Two hinge leaves turn about this part. It goes in from above, stays still with the frame leaf and must come out again for service.

All heights are measured down from the top of the barrel, which is 18.28 mm across. Frame bores of 9.525 mm run from 0 to 16.5, 47.4 to 66.7 and 97.6 to 114.1 mm. Bronze sleeves of the same bore, in the door leaf, run from 20.8 to 43.1 and 71.0 to 93.3. A plug fills the barrel below 108.1, but for a 5 mm hole through which the pin is knocked out.

A snap ring of 0.6 mm wire sits with its middle at 14.9 and must vanish into the pin while passing the top bore. That bore flares at both ends, by 0.6 mm all round at 14 degrees from the axis, and the ring springs open against the lower flare. At 57.05 an M3 x 5 set screw with a 2 mm dog locks the pin; the screw must end up below the barrel's surface.

The door pulls sideways with 190 N, possibly all on one sleeve. The head shows and should look brushed silver. Volume: 500,000 a year.

A headed wire part suits this shape and volume: C10C, the 18 mm button upset in two blows, then nickel and satin chromium. The shank keeps one diameter, 9.425 mm, so it runs with 0.1 mm of play in every bore before plating. The top bore's lower flare, 2.4 mm long, gives it no support, so it spans 33.3 mm from there to the next frame bore. With 190 N on the upper sleeve, near the middle of that, it sees 19 MPa.

It is 107.3 mm long. That stops 0.8 mm short of the plug and leaves 6.7 mm of full diameter in the lowest bore, after a 3 mm taper that finds the holes.

Both grooves are turned, because rolling would raise lips that scrape the bores. The upper one, 8.2 mm in diameter and 0.8 wide, is just deep enough to swallow the 0.6 mm wire. The lower one, 7.7 mm in diameter, lets the 5 mm screw sink below the surface; its 3 mm width gives the dog 0.5 mm each way. Its edges are broken by 0.2 mm because they pass through a sleeve.

The part in CadQuery (millimetres):

```python
"""Pin."""

from math import cos, radians, tan
import cadquery as cq

IN = 25.4
HEIGHT = 114.1  # of the barrel and leaves: the middle of 114.3 +0/-0.38, so that a plated leaf enters its mortise
KNUCKLE = 16.5
BORE = 3 / 8 * IN  # H7 in the frame leaf, which bears the pin in all three knuckles
FLARE = 0.6  # at both ends of the top knuckle
FLARE_ANGLE = 14  # from the axis, so that the snap ring cams shut even when dry
FLARE_L = FLARE / tan(radians(FLARE_ANGLE))
EDGE_BREAK = 0.2  # on the sleeves, and on the groove that passes through one
BUTTON_D = 18  # follows the barrel
BUTTON_H = 3.4
BUTTON_R = 0.4
PIN_PLAY = 0.1  # before plating
PIN_D = BORE - PIN_PLAY
PIN_L = 107.3
TAIL_D = 7  # tapered, to find the bores
TAIL_L = 3
RING_WIRE = 0.6
RING_D = 9.3  # through the wire's middle, which stays inside the groove
RING_AT = KNUCKLE - FLARE_L + (RING_D - BORE + RING_WIRE / cos(radians(FLARE_ANGLE))) / 2 / tan(radians(FLARE_ANGLE))
RING_GROOVE_D = 8.2  # swallows the ring on its way through the bore
RING_GROOVE_W = 0.8  # the ring bears on its lower flank
LOCK_GROOVE_D = 7.7
LOCK_GROOVE_W = 3
GROOVES = [(RING_AT - (RING_GROOVE_W - RING_WIRE) / 2, RING_GROOVE_D, RING_GROOVE_W),
           (HEIGHT / 2, LOCK_GROOVE_D, LOCK_GROOVE_W)]  # from the button
grooved = True

part = (
    cq.Workplane("XZ")
    .polyline([(0, BUTTON_H), (0, -PIN_L), (TAIL_D / 2, -PIN_L), (PIN_D / 2, TAIL_L - PIN_L), (PIN_D / 2, 0),
               (BUTTON_D / 2, 0), (BUTTON_D / 2, BUTTON_H)])
    .close()
    .revolve(360, (0, 0, 0), (0, 1, 0))
)
part = (
    part.edges("%CIRCLE")
    .filter(lambda e: abs(e.Center().z - (TAIL_L - PIN_L)) > TAIL_L / 2)
    .fillet(BUTTON_R)
)

if grooved:
    for at, d, w in GROOVES:
        groove = (
            cq.Workplane("XY", origin=(0, 0, -at - w / 2))
            .circle(BUTTON_D / 2)
            .circle(d / 2)
            .extrude(w)
        )
        part = part.cut(groove)
    part = (
        part.edges("%CIRCLE")
        .filter(lambda e: abs(e.Center().z + HEIGHT / 2) < LOCK_GROOVE_W
                and e.radius() > LOCK_GROOVE_D / 2 + EDGE_BREAK)
        .chamfer(EDGE_BREAK)
    )

result = part
```
